This cap closes the rod end of a 9 bar air cylinder and carries the whole cylinder on trunnions. Lengths run forward from the barrel's end face. The barrel is 32 mm inside and 36 mm outside. Four M6 tie rods on a 33 mm square end in 9.5 mm round nuts. The 12 mm rod needs a 14 mm bush, 12 mm long, and beyond it an 18 mm seal. A 16 mm piston spear enters a cushion seal. The trunnion axis is at 13.75 mm; on each side a 12 mm journal seats 20.7 mm off the cylinder axis, held by an M8 screw, and bracket cheeks stand at 24.5 mm. A 1/8 air port and an M5 cushion needle go on top. Thrust is 724 N. The need is 10,000 a year, in coolant mist.

So many bores and bosses in one light piece suit a die casting, machined only where it seals or locates. The body is 45.4 mm square and 27.5 mm long, with 0.5° of draft. A 15 mm nose carries the seal and the end of the rod bush, which is pressed in from the barrel's side up to a shoulder.

A 31.9 mm spigot, 6 mm long and grooved for an O-ring, centres the barrel. The nuts sink into 10 mm pockets over 6 mm floors.

The trunnion sides are faced to 44.4 mm, which leaves 2.3 mm to each cheek. Counterbores 1.5 mm deep locate the journals, so the screws take no shear. Pockets 23.5 mm deep thin the walls round the nose and turn shallower over the port and trunnions. Two kidney cores lighten the metal behind the trunnion threads.

The model, in CadQuery:

```python
"""Front cap. z runs forward from the barrel's end face, x up to the port and needle, y across to the trunnions."""

import math
import cadquery as cq

EDGE = 0.3  # lead-in of the cushion chamber and the trunnion counterbores
BORE = 32
CAP_W = 45.4
CAP_L = 27.5
CAP_R = 2
CAP_EDGE = 0.3  # breaks the rims that facing leaves sharp
CAP_DRAFT = 0.5
CORE_DRAFT = 2
POCKET_W = 42.4
POCKET_DEEP = 23.5
POCKET_OVER_PORT = 13
POCKET_OVER_TRUNNION = 6.5
POCKET_R = 1.2
TRUNNION_BOSS_W = 13
POCKET_ACROSS = 39.5  # of the front cap, which leaves a floor under each trunnion's counterbore
CORNER_BOSS_D = 13.6
RIB_W = 3
NOSE_D = 28
NOSE_L = 15
NOSE_DRAFT = 1.2
TIE_PITCH = 33
TIE_HOLE, TIE_HOLE_EDGE = 6.3, 0.5
TIE_POCKET_D = 10
TIE_FLOOR = 6
TIES = [(a * TIE_PITCH / 2, b * TIE_PITCH / 2) for a, b in ((-1, -1), (1, -1), (1, 1), (-1, 1))]
GLAND_DEPTH, GLAND_W = 1.2, 2  # squeezes the O-ring's 1.5 mm cord by a fifth
SPIGOT_D, SPIGOT_L = BORE - 0.1, 6
SPIGOT_GLAND = -4
CHAMBER_D, CHAMBER_END = 17, 10
CUSHION_GROOVE_D, CUSHION_GROOVE_W, CUSHION_GROOVE = 21, 3.5, -4.5
PORT_AT = 7.5
PORT_SIDE = -4
PORT_D = 9.73
PORT_DRILL = 8.8
PORT_THREAD_END, PORT_DRILL_END = 15, 12.2  # heights over the cylinder's axis, as are the needle's
PASSAGE_D, PASSAGE_END = 4, 3.5
NEEDLE_SIDE = 7
NEEDLE_BORE, NEEDLE_BORE_END = 6, 16.4  # the shut needle's head stays in the reamed length
NEEDLE_THREAD, NEEDLE_PITCH = 5, 0.5
NEEDLE_THREAD_END, NEEDLE_DRILL_END = 10, 8.8
BLEED_D, BLEED_HIGH = 2, 10.4
HOLE_LEAD = 0.4  # at the mouths of ports and needle bores
THROAT_D = 14.4
ROD_BUSH_D, ROD_BUSH_L, ROD_BUSH_END = 14, 12, 34  # pressed in from the barrel's side, up to a shoulder
BUSH_SHOULDER_D = 13
ROD_SEAL_D, ROD_SEAL_W, ROD_SEAL_AT = 18, 5, 35.5
MOUTH_D, MOUTH_EDGE = 16, 0.5  # the seal is folded in through it
KIDNEY_R, KIDNEY_W, KIDNEY_ARC, KIDNEY_DEPTH = 12.7, 2.6, 45, 10
TRUNNION_SEAT = 22.2
TRUNNION_PILOT_D, TRUNNION_PILOT_END = 12, 20.7  # a counterbore locates the journal and takes the thrust
TRUNNION_THREAD, TRUNNION_DRILL = 8, 6.8
TRUNNION_THREAD_END, TRUNNION_DRILL_END = 11.7, 9.8


def sin(angle):
    return math.sin(math.radians(angle))


def cos(angle):
    return math.cos(math.radians(angle))


def tan(angle):
    return math.tan(math.radians(angle))


def polar(start, length, angle):
    return start[0] + length * cos(angle), start[1] + length * sin(angle)


def drilled(steps, point=118, lead=0):
    """The half section of a hole from z = 0 down, through (diameter, depth) steps; the last ends in the drill's point."""
    corners, top = [(0, 0)], 0
    for diameter, depth in steps:
        corners += [(diameter / 2, -top), (diameter / 2, -depth)]
        top = depth
    if lead:
        corners[1:2] = [(steps[0][0] / 2 + lead, 0), (steps[0][0] / 2, -lead)]
    return corners + [(0, -top - steps[-1][0] / 2 / tan(point / 2))]


def turned(section):
    return cq.Workplane("XZ").polyline(section).close().revolve(360, (0, 0, 0), (0, 1, 0))


def cap_block():
    profile = cq.Sketch().rect(CAP_W, CAP_W).vertices().fillet(CAP_R)
    return cq.Workplane("XY").placeSketch(profile).extrude(CAP_L, taper=CAP_DRAFT)


def front_cap_shell():
    """The die casting's outside: four pockets round the nose, as deep as port and trunnions allow."""
    pockets = (
        cq.Sketch()
        .rect(POCKET_W, POCKET_ACROSS)
        .circle(NOSE_D / 2, mode="s")
        .push(TIES)
        .circle(CORNER_BOSS_D / 2, mode="s")
        .reset()
        .rect(2 * CAP_W, RIB_W, angle=45, mode="s")
        .rect(2 * CAP_W, RIB_W, angle=-45, mode="s")
        .clean()
        .reset()
        .vertices()
        .fillet(POCKET_R)
        .reset()
    )
    under, *sides, over = sorted(pockets.faces().vals(), key=lambda face: face.Center().x)
    shell = cap_block()
    for pocket, depth in [(face, POCKET_DEEP) for face in (under, *sides)] + [(over, POCKET_OVER_PORT)]:
        top = pocket.moved(cq.Location(cq.Vector(0, 0, CAP_L)))
        shell = shell.cut(cq.Solid.extrudeLinear(top, cq.Vector(0, 0, -depth), CORE_DRAFT))
    trunnion_boss = (
        cq.Workplane("XY", origin=(0, 0, CAP_L - POCKET_DEEP))
        .rect(TRUNNION_BOSS_W, POCKET_W)
        .extrude(POCKET_DEEP - POCKET_OVER_TRUNNION, taper=CORE_DRAFT)
    )
    nose = cq.Workplane("XY", origin=(0, 0, CAP_L)).circle(NOSE_D / 2).extrude(NOSE_L, taper=NOSE_DRAFT)
    return shell.union(trunnion_boss).union(nose).edges(">Z").fillet(1)


SPIGOT_GLAND_D = BORE - 2 * GLAND_DEPTH
SPIGOT_LEAD = [(SPIGOT_D / 2 - 0.5, -SPIGOT_L), (SPIGOT_D / 2, 0.5 - SPIGOT_L)]
SPIGOT = [(0, 0), (0, -SPIGOT_L), *SPIGOT_LEAD, (SPIGOT_D / 2, SPIGOT_GLAND), (SPIGOT_GLAND_D / 2, SPIGOT_GLAND),
          (SPIGOT_GLAND_D / 2, SPIGOT_GLAND + GLAND_W), (SPIGOT_D / 2, SPIGOT_GLAND + GLAND_W), (SPIGOT_D / 2, 0)]
CHAMBER_LEAD = [(CHAMBER_D / 2 + EDGE, -SPIGOT_L), (CHAMBER_D / 2, EDGE - SPIGOT_L)]
CHAMBER = [(0, -SPIGOT_L), *CHAMBER_LEAD, (CHAMBER_D / 2, CUSHION_GROOVE), (CUSHION_GROOVE_D / 2, CUSHION_GROOVE),
           (CUSHION_GROOVE_D / 2, CUSHION_GROOVE + CUSHION_GROOVE_W), (CHAMBER_D / 2, CUSHION_GROOVE + CUSHION_GROOVE_W), (CHAMBER_D / 2, CHAMBER_END), (0, CHAMBER_END)]
NOSE_END = CAP_L + NOSE_L
ROD_BUSH_AT = ROD_BUSH_END - ROD_BUSH_L
BUSH_SEAT = [(THROAT_D / 2, CHAMBER_END), (THROAT_D / 2, ROD_BUSH_AT - 1), (ROD_BUSH_D / 2, ROD_BUSH_AT), (ROD_BUSH_D / 2, ROD_BUSH_END), (BUSH_SHOULDER_D / 2, ROD_BUSH_END)]
MOUTH_LEAD = [(MOUTH_D / 2, NOSE_END - MOUTH_EDGE), (MOUTH_D / 2 + MOUTH_EDGE, NOSE_END)]
ROD_GUIDE = [(0, CHAMBER_END), *BUSH_SEAT, (BUSH_SHOULDER_D / 2, ROD_SEAL_AT),
             (ROD_SEAL_D / 2, ROD_SEAL_AT), (ROD_SEAL_D / 2, ROD_SEAL_AT + ROD_SEAL_W), (MOUTH_D / 2, ROD_SEAL_AT + ROD_SEAL_W), *MOUTH_LEAD, (0, NOSE_END)]


def machined_cap(shell):
    """The shell with its spigot, cushion chamber, tie-rod holes, port, and the bleed past the cushion needle."""
    top = CAP_W / 2
    port = [(PORT_D, top - PORT_THREAD_END), (PORT_DRILL, top - PORT_DRILL_END)]
    needle = [(NEEDLE_BORE, top - NEEDLE_BORE_END), (NEEDLE_THREAD, top - NEEDLE_THREAD_END), (NEEDLE_THREAD - NEEDLE_PITCH, top - NEEDLE_DRILL_END)]
    cap = shell.faces("<Z").edges().chamfer(CAP_EDGE).union(turned(SPIGOT)).cut(turned(CHAMBER))
    cap = (
        cap.copyWorkplane(cq.Workplane("XY", origin=(0, 0, CAP_L)))
        .pushPoints(TIES)
        .cboreHole(TIE_HOLE, TIE_POCKET_D, CAP_L - TIE_FLOOR)
    )
    cap = (
        cap.copyWorkplane(cq.Workplane("YX"))
        .pushPoints(TIES)
        .cskHole(TIE_HOLE, TIE_HOLE + 2 * TIE_HOLE_EDGE, 90, TIE_FLOOR)
    )
    for side, steps, passage in ((PORT_SIDE, port, PASSAGE_D), (NEEDLE_SIDE, needle, BLEED_D)):
        for section in (drilled(steps, lead=HOLE_LEAD), drilled([(passage, top - PASSAGE_END)])):
            cap = cap.cut(turned(section).rotate((0, 0, 0), (0, 1, 0), 90).translate((top, side, PORT_AT)))
    bleed = turned(drilled([(BLEED_D, SPIGOT_L + PORT_AT)])).rotate((0, 0, 0), (1, 0, 0), 180)
    return cap.cut(bleed.translate((BLEED_HIGH, NEEDLE_SIDE, -SPIGOT_L)))


def spigot_cores():
    """Two kidneys that core out the heavy metal under the trunnion bosses."""
    inner, outer = KIDNEY_R - KIDNEY_W / 2, KIDNEY_R + KIDNEY_W / 2
    start, middle, end = 90 - KIDNEY_ARC / 2, 90, 90 + KIDNEY_ARC / 2
    return (
        cq.Workplane("XY", origin=(0, 0, -SPIGOT_L - 0.5))
        .moveTo(*polar((0, 0), outer, start))
        .threePointArc(polar((0, 0), outer, middle), polar((0, 0), outer, end))
        .threePointArc(polar(polar((0, 0), KIDNEY_R, end), KIDNEY_W / 2, end + 90), polar((0, 0), inner, end))
        .threePointArc(polar((0, 0), inner, middle), polar((0, 0), inner, start))
        .threePointArc(polar(polar((0, 0), KIDNEY_R, start), KIDNEY_W / 2, start - 90), polar((0, 0), outer, start))
        .close()
        .extrude(KIDNEY_DEPTH, taper=CORE_DRAFT)
        .mirror("XZ", union=True)
    )


trunnion = [(TRUNNION_PILOT_D, TRUNNION_SEAT - TRUNNION_PILOT_END), (TRUNNION_THREAD, TRUNNION_SEAT - TRUNNION_THREAD_END), (TRUNNION_DRILL, TRUNNION_SEAT - TRUNNION_DRILL_END)]
facing = [(CAP_W, 0), (CAP_W, CAP_L), (TRUNNION_SEAT - CAP_EDGE, CAP_L), (TRUNNION_SEAT, CAP_L - CAP_EDGE), (TRUNNION_SEAT, CAP_EDGE), (TRUNNION_SEAT - CAP_EDGE, 0)]
cap = machined_cap(front_cap_shell()).cut(turned(ROD_GUIDE)).cut(spigot_cores())
for side in (-1, 1):  # both trunnion sides are faced, and their edges broken
    cap = cap.cut(cq.Workplane("YZ").polyline([(side * y, z) for y, z in facing]).close().extrude(CAP_W, both=True))
for side in (-1, 1):
    hole = turned(drilled(trunnion, 140, EDGE)).rotate((0, 0, 0), (1, 0, 0), -90 * side)
    cap = cap.cut(hole.translate((0, side * TRUNNION_SEAT, CAP_L / 2)))

result = cap
```
